A vacuum valve block rides on a robot's elbow, close to where its tubes enter the hollow forearm. It needs a carrier. Datum: elbow axis, x forward, y left, z from the elbow's flat top.

- Flat top: about x 0 to 60, y -48 to 25, 16 mm of aluminium. An oil plug 12 mm across stands at x 28, y 5.
- Valve block: 0.42 kg, 41 mm deep, back face at y -43, body from x -55 to 35 and z 72 to 126. Two M4 screws pass through it at x -38 and 18, z 84.
- A small cable stay, with M4 threads at x -48 and -24, z 67, goes on the other side.
- Three 4 mm tubes need a tie near x 44, z 102.
- The forearm's gear case begins at x 82.
- Shaking: 3 g.
- Make 1,500 a year.

The block hangs upright beside a flat top, which makes an L of sheet the natural shape. I use 4 mm mild steel, laser-cut, bent once, tumbled and zinc plated.

The foot is 60 mm wide, is held by two M6 screws and ends at y -2, just short of the oil plug. The upright rises 118 mm. Above the elbow it widens rearward to x -56 to reach the valve's rear screw and the cable stay, and it stays 24 mm clear of the gear case.

The valve's M4 screws thread straight into the sheet: 4 mm gives nearly six turns, so no nuts are needed. For the cable stay the sheet has plain holes, because the stay carries its own threads. Two slots leave a bridge for the tube tie.

At 3 g the valve pulls about 12 N, roughly 100 mm up, and the upright's own 0.34 kg another 10 N, about 68 mm up. Together they bend the 60 mm wide foot of the upright with only 12 MPa.

The model, in OpenSCAD:

```openscad
// Valve bracket.

$fn = 96;
eps = 0.01;

CLEAR_4 = 4.5;
CLEAR_6 = 6.6;

ELBOW_TOP = 110;
SHELF_T = 4;
SHELF_SPOTS = [[12, -14], [44, -14]];
SHELF_Y = -43;  // outer face of the valve bracket's upright
REAR_STAY_X = -36;
REAR_STAY_Z = 189;  // middle and top of the cable stay; heights here are from the elbow axis, ELBOW_TOP below the foot
REAR_STAY_SPOTS = [for (s = [-12, 12]) [REAR_STAY_X + s, REAR_STAY_Z - 12]];
VALVE_SPOTS = [[-38, 194], [18, 194]];
VALVE_M = 4;  // tapped through the upright

LEFT = -56;
RIGHT = 58;
TOP = 228;
SHELF_LEFT = -2;
SHELF_FRONT = -2;
BEND_R = SHELF_T;  // inner radius

function unit(v) = v / norm(v);

// The points of an outline whose corners are (u, v, radius).
function rounded(corners) = [
    for (k = [0 : len(corners) - 1])
        let (
            n = len(corners),
            c = corners[k],
            p = corners[(k + n - 1) % n],
            q = corners[(k + 1) % n],
            here = [c[0], c[1]],
            r = c[2],
            a = unit(here - [p[0], p[1]]),
            b = unit([q[0], q[1]] - here),
            heading = atan2(a[1], a[0]),
            turn = atan2(cross(a, b), a * b),
            side = sign(turn) * r,
            centre = here - a * r * tan(abs(turn) / 2) + side * [-a[1], a[0]],
            steps = max(2, ceil($fn * abs(turn) / 360))
        )
        each (r > 0
            ? [for (i = [0 : steps])
                let (h = heading + turn * i / steps)
                centre + side * [sin(h), -cos(h)]]
            : [here])
];

module drilled(spots, d) {
    for (p = spots) translate(p) circle(d = d);
}

// Two slots that leave a bridge for a cable tie.
module tie_slots(u, v, span) {
    for (s = [-span / 2, span / 2])
        translate([u, v + s]) offset(r = 1) square([6, 2], center = true);
}

// The folded sheet from the side, in (y, z).
module fold() {
    polygon(rounded([
        [SHELF_FRONT + eps, 0, 0],
        [SHELF_FRONT + eps, SHELF_T, 0],
        [SHELF_Y + SHELF_T, SHELF_T, BEND_R],
        [SHELF_Y + SHELF_T, TOP - ELBOW_TOP + eps, 0],
        [SHELF_Y, TOP - ELBOW_TOP + eps, 0],
        [SHELF_Y, 0, BEND_R + SHELF_T]
    ]));
}

// The upright from the front, in (x, height from the elbow axis).
module upright() {
    difference() {
        polygon(rounded([
            [LEFT, TOP, 6],
            [54, TOP, 6],
            [RIGHT, 135, 10],
            [RIGHT, ELBOW_TOP - eps, 0],
            [SHELF_LEFT, ELBOW_TOP - eps, 0],
            [SHELF_LEFT, 135, 10],
            [LEFT, 152, 8]
        ]));
        drilled(REAR_STAY_SPOTS, CLEAR_4);
        drilled(VALVE_SPOTS, VALVE_M);
        tie_slots(44, 212, 12);
    }
}

// The shelf and the room of the upright from above, in (x, y).
module shelf() {
    back = SHELF_Y + SHELF_T + BEND_R;
    difference() {
        polygon(rounded([
            [LEFT - eps, SHELF_Y - eps, 0],
            [RIGHT, SHELF_Y - eps, 0],
            [RIGHT, SHELF_FRONT, 6],
            [SHELF_LEFT, SHELF_FRONT, 6],
            [SHELF_LEFT, back, 0],
            [LEFT - eps, back, 0]
        ]));
        drilled(SHELF_SPOTS, CLEAR_6);
    }
}

intersection() {
    translate([LEFT - eps, 0, 0])
        rotate([90, 0, 90])
            linear_extrude(RIGHT - LEFT + 2 * eps) fold();
    translate([0, 0, -ELBOW_TOP])
        rotate([90, 0, 0])
            linear_extrude(-SHELF_Y + eps) upright();
    translate([0, 0, -eps])
        linear_extrude(TOP - ELBOW_TOP + 3 * eps) shelf();
}
```
